The pelvis of a toy robot joins torso and legs; 200,000 are needed a year. From the hip axis's middle, the torso's ledges are 13.0 mm up, and it grips at 19.3 mm to each side, 8.5 ahead and 18.7 up, in 2.0 mm gaps crossed by 2.2 mm pins, each between the two halves of a post, the rear half 7.1 mm across. A 5 mm hip shaft lies on the axis, a 4 mm link shaft 12 behind and 6 below, with a 4.1 mm knurled seat on the left. The thighs start 18.1 mm out; their pegs, 7.6 wide, 4.2 high and 7.5 below the axis, must stop at ±10°. Inside turns a rocker with an 8 mm bore, its underside 9 below the axis, centred by a 3.6 mm spring in a 10 mm window, 8.4 to the left and 11.1 below; two 1.2 mm blades on the rocker press the spring's ends and reach 13.3 below. Motor plugs need 8 mm passages, 9.2 ahead and 0.5 up. A push on a sole puts 207 N on the hip shaft, 27 mm out.

Shafts, pegs and plugs all pass sideways, while rocker and spring drop in from above. So this is an open-topped box moulded in ABS, with a slide on each side for the holes.

A slot 10.3 mm long stops each peg at 10° with no extra piece. The rocker turns on a 7.9 mm post, cored and braced by three 1.2 mm ribs, because a solid post would sink the skin below. Walls beside it form the spring's pocket.

Flanges hook over the torso's ledges. Each carries an ear 2.06 mm thick at its root, where the 2.0 mm gap squeezes it, with a notch for the pin.

The 1.6 mm side walls are the weak point. The overhung 207 N becomes about 267 N at the near wall. After the hole's chamfer 1.2 mm of bore is left, so the pressure is 267 / (5 × 1.2) = 44 MPa, near yield. This must be tested.

CAD program (CadQuery, mm):

```python
"""Pelvis."""

import math
import cadquery as cq

LEFT, RIGHT = 1, -1
WALL = 1.6
RIB = 1.2
CORNER_R, ROOT_R = WALL / 2, WALL / 4  # inside corners between walls; roots of bosses and ribs
DRAFT = 0.6
PLAY, GRIP, LEAD_IN = 0.2, 0.03, 0.3  # running fits; press fits, before a knurl adds 0.2; the chamfers of their mouths
CLOSE_PLAY = 0.1  # in the hips and leg links
FAR = 40  # past any skin
CLEAR_D = 2.5
SOCKET_DEPTH = 1
HIP_RANGE = 10
PELVIS_ROWS = ((-16, 13, -13.5, 13.5), (-9.5, 17.6, -18.5, 18), (9.2, 18, -19, 18.6))  # height, half width, rear, front
PELVIS_CORNER, PELVIS_ARCH_R = 5, 60
WAIST_POSTS = ((-19.3, 18.7, 8.5), (19.3, 18.7, 8.5))  # each clamps an ear of the pelvis between its two halves, on a pin
SHAFT_D = 5
LINK_AT = (12, -6)
LINK_D = 4
LINK_SEAT = (4.1, 2.4)
PEG_R = 7.5
PEG_D = 4.2
PEG_W = 7.6
HIP_WIRE_AT, HIP_WIRE_D = (-9.2, 0.5), 8  # passes a motor's plug
PELVIS_LUG_HALF, PELVIS_FLANGE_X, PELVIS_FLANGE_Z, PELVIS_EAR_TOP = 10, 21.5, (13.1, 14.9), 21.7
PELVIS_PAD_L, PELVIS_PAD_TOP = 4, 15.1  # on each flange, behind the ear: the waist post bears on it
ROCKER_Z = (-9, -6)
ROCKER_TOP = -2.75
ROCKER_POST_D = 8
KEEL_RIBS, KEEL_FLAT, KEEL_FALL = (-3.3, 0, 3.3), 10, 2  # level under the rocker, and falling toward the walls
CENTRING_X, CENTRING_Z, CENTRING_WINDOW = 8.4, -11.1, 10
BLADE_SLOT = 2.6
CENTRING_SPRING = dict(wire=0.5, outer=3.6, active_coils=9, free_length=13, fitted_length=CENTRING_WINDOW - 0.35)

YZ, XZ = cq.Location(cq.Plane.named("YZ")), cq.Location(cq.Plane.named("XZ"))


def tan(degrees):
    return math.tan(math.radians(degrees))


def both_sides(half):
    """An outline from its +X half."""
    return (*half, *((-x, y, r) for x, y, r in half[::-1] if x))


def oblong(x0, x1, y0, y1, r=0):
    return (x0, y0, r), (x1, y0, r), (x1, y1, r), (x0, y1, r)


def contour(corners, z=0, grow=0):
    """A wire at height z through corners (x, y, radius), moved outward by grow."""
    points = [cq.Vector(x, y, z) for x, y, _ in corners]
    hand = math.copysign(1, sum(a.cross(b).z for a, b in zip(points, points[1:] + points[:1])))
    runs = []
    for before, point, after, (_, _, r) in zip(points[-1:] + points, points, points[1:] + points[:1], corners):
        a, b = (point - before).normalized(), (after - point).normalized()
        point = point + cq.Vector(a.y + b.y, -a.x - b.x, 0) * (hand * grow / (1 + a.dot(b)))
        if not r:
            runs.append((point,))
            continue
        r = max(r + grow * math.copysign(1, hand * a.cross(b).z), 0.2)
        half = a.getAngle(b) / 2
        reach = r * math.tan(half)
        runs.append((point - a * reach, point + (b - a).normalized() * (r * (1 / math.cos(half) - 1)), point + b * reach))
    edges = []
    for run, following in zip(runs, runs[1:] + runs[:1]):
        if len(run) > 1:
            edges.append(cq.Edge.makeThreePointArc(*run))
        edges.append(cq.Edge.makeLine(run[-1], following[0]))
    return cq.Wire.assembleEdges(edges)


def drafted(corners, z0, z1, grow=0, draft=DRAFT):
    """An outline drawn from z0 to z1; it narrows by the draft on the way, or widens if that is negative."""
    return cq.Solid.makeLoft([contour(corners, z0, grow), contour(corners, z1, grow - abs(z1 - z0) * tan(draft))], True)


def post(at, d, z0, z1, draft=DRAFT):
    """A round boss or hole that is d across at z0 and widens by the draft toward z1."""
    plane, length = cq.Plane(origin=(*at[:2], z0), xDir=(0.6, 0.8, 0), normal=(0, 0, z1 - z0)), abs(z1 - z0)
    if draft:
        solid = cq.Solid.makeCone(d / 2, d / 2 + length * tan(draft), length)
    else:
        solid = cq.Solid.makeCylinder(d / 2, length)
    return solid.moved(cq.Location(plane))


def lies_on(edge, *shapes):
    """Whether an edge's middle touches every one of the shapes."""
    middle = cq.Vertex.makeVertex(*edge.positionAt(0.5).toTuple())
    return all(shape.distance(middle) < 0.01 for shape in shapes)


def pelvis_form(inset=0):
    """Drawn upright, Z up from the hip axis and Y to the rear."""
    (z0, *bottom), (z1, *bend), (z2, *top) = PELVIS_ROWS
    rows = ((z0 + inset - 0.1, bottom, inset / 2), (z1 + inset / 3, bend, inset), (z2, top, inset))
    arch = cq.Solid.makeCylinder(PELVIS_ARCH_R - inset, 2 * FAR, cq.Vector(0, -FAR, z0 + PELVIS_ARCH_R), cq.Vector(0, 1, 0))
    wires = [contour(oblong(-half, half, -front, -rear, PELVIS_CORNER), z, -less) for z, (half, rear, front), less in rows]
    return cq.Workplane(obj=cq.Solid.makeLoft(wires, True)).intersect(arch)


def pelvis_holes(hand, inner=PELVIS_ROWS[0][1] + 1):
    """Through one side wall: hip shaft, link shaft, motor plug, the slot whose ends stop the thigh's peg, and the notch in the ear."""
    half, (x, z, _) = PEG_R * math.sin(math.radians(HIP_RANGE)) + PEG_W / 2 + 0.07, WAIST_POSTS[1]
    shafts = (((0, 0), SHAFT_D + CLOSE_PLAY), (LINK_AT, LINK_SEAT[0] - GRIP if hand == LEFT else LINK_D + 0.05))
    tools = [post(at, d, hand * inner, hand * FAR, 0) for at, d in (*shafts, (HIP_WIRE_AT, HIP_WIRE_D))]
    tools += [post(at, d - 0.2, hand * (PELVIS_ROWS[-1][1] - 0.7), hand * (PELVIS_ROWS[-1][1] + 0.1), 45) for at, d in shafts]
    tools.append(drafted(oblong(-half, half, -PEG_R - PEG_D / 2 - 0.45, -PEG_R + PEG_D / 2 + 0.6, 1.8), hand * inner, hand * FAR, draft=0))
    notch = drafted(oblong(hand * (x - CLEAR_D / 2), hand * FAR, z - CLEAR_D / 2, z + CLEAR_D / 2, CLEAR_D / 2 - 0.05), 0, 15, draft=0)
    return [*(tool.moved(YZ) for tool in tools), notch.moved(XZ)]


(rim, half, _, _), r, seat = PELVIS_ROWS[-1], CENTRING_SPRING["outer"] / 2, ROCKER_Z[0] - 0.1
pocket = oblong(CENTRING_X - r - PLAY, CENTRING_X + r + PLAY, -CENTRING_WINDOW / 2, CENTRING_WINDOW / 2)
keel = drafted(both_sides(((2 * KEEL_FLAT, -FAR / 2, 0), (2 * KEEL_FLAT, seat - KEEL_FALL, 0), (KEEL_FLAT, seat, 0))), -half, half, draft=0).moved(YZ)
ribs = [drafted(oblong(x - RIB / 2, x + RIB / 2, -FAR, FAR), seat + 0.1, -FAR, draft=-DRAFT).intersect(keel) for x in KEEL_RIBS]

# the hollow's corners round the floor and along the bend of the walls, then each rib with a fillet at the root
hollow = pelvis_form(WALL).edges().filter(lambda e: e.Center().z < -12 or -10 < e.Center().z < 0).fillet(CORNER_R)
for rib in ribs:
    walls = hollow.shells().val()
    hollow = hollow.cut(rib).edges().filter(lambda e: lies_on(e, rib, walls)).fillet(ROOT_R)

# the rocker's hollow post, braced by the three ribs, and the walls round the spring
supports = (
    cq.Workplane(obj=post((0, 0), ROCKER_POST_D - CLOSE_PLAY, ROCKER_TOP - 0.2, -FAR))
    .union(drafted(pocket, seat, -FAR, RIB, -DRAFT))
    .cut(drafted(pocket, CENTRING_Z - math.sqrt(r**2 - (BLADE_SLOT / 2) ** 2) - 0.05, seat, draft=0))
    .cut(drafted(pocket, seat - LEAD_IN, seat, draft=-45))
    .cut(drafted(oblong(CENTRING_X - BLADE_SLOT / 2, CENTRING_X + BLADE_SLOT / 2, -CENTRING_WINDOW, CENTRING_WINDOW), PELVIS_ROWS[0][0], 0, draft=-DRAFT))
)
hollow = hollow.cut(supports).union(post((0, 0), ROCKER_POST_D - 2 * WALL, PELVIS_ROWS[0][0] + WALL + 0.1, 0, 0 if False else DRAFT) if False else post((0, 0), ROCKER_POST_D - 2 * WALL, PELVIS_ROWS[0][0] + WALL + 0.1, 0))

ear_y, ear_half, (under, top) = -WAIST_POSTS[0][2], SOCKET_DEPTH + GRIP, PELVIS_FLANGE_Z
flange = ((half - 1, rim + 1, 0), (half - 0.05, rim + 1, 0), (half - 0.05, under, CORNER_R), (PELVIS_FLANGE_X, under, 0), (PELVIS_FLANGE_X, top, 0), (half - 1, top, 0))
pad = ((ear_y, top, 0), (ear_y + PELVIS_PAD_L + RIB, top, 0), (ear_y + PELVIS_PAD_L, PELVIS_PAD_TOP, 0), (ear_y, PELVIS_PAD_TOP, 0))

pelvis = pelvis_form().cut(hollow)
for hand in (LEFT, RIGHT):  # lugs that hook over the torso's floor, each with an ear for a waist post
    pelvis = (
        pelvis.union(drafted(oblong(hand * (half - WALL), hand * half, -PELVIS_LUG_HALF, PELVIS_LUG_HALF), rim, PELVIS_FLANGE_Z[1]))
        .union(drafted([(hand * x, *rest) for x, *rest in flange], 0.1 - PELVIS_LUG_HALF, PELVIS_LUG_HALF - 0.1, draft=0).moved(XZ))
        .union(drafted(oblong(hand * (half - WALL + 0.1), hand * (PELVIS_FLANGE_X - 0.1), ear_y - ear_half, ear_y + ear_half), PELVIS_FLANGE_Z[1], PELVIS_EAR_TOP))
    )
for x, _, _ in WAIST_POSTS:
    pelvis = pelvis.union(drafted(pad, x - RIB, x + RIB, draft=0).moved(YZ))
for tool in (*pelvis_holes(LEFT), *pelvis_holes(RIGHT)):
    pelvis = pelvis.cut(tool)

result = pelvis
```
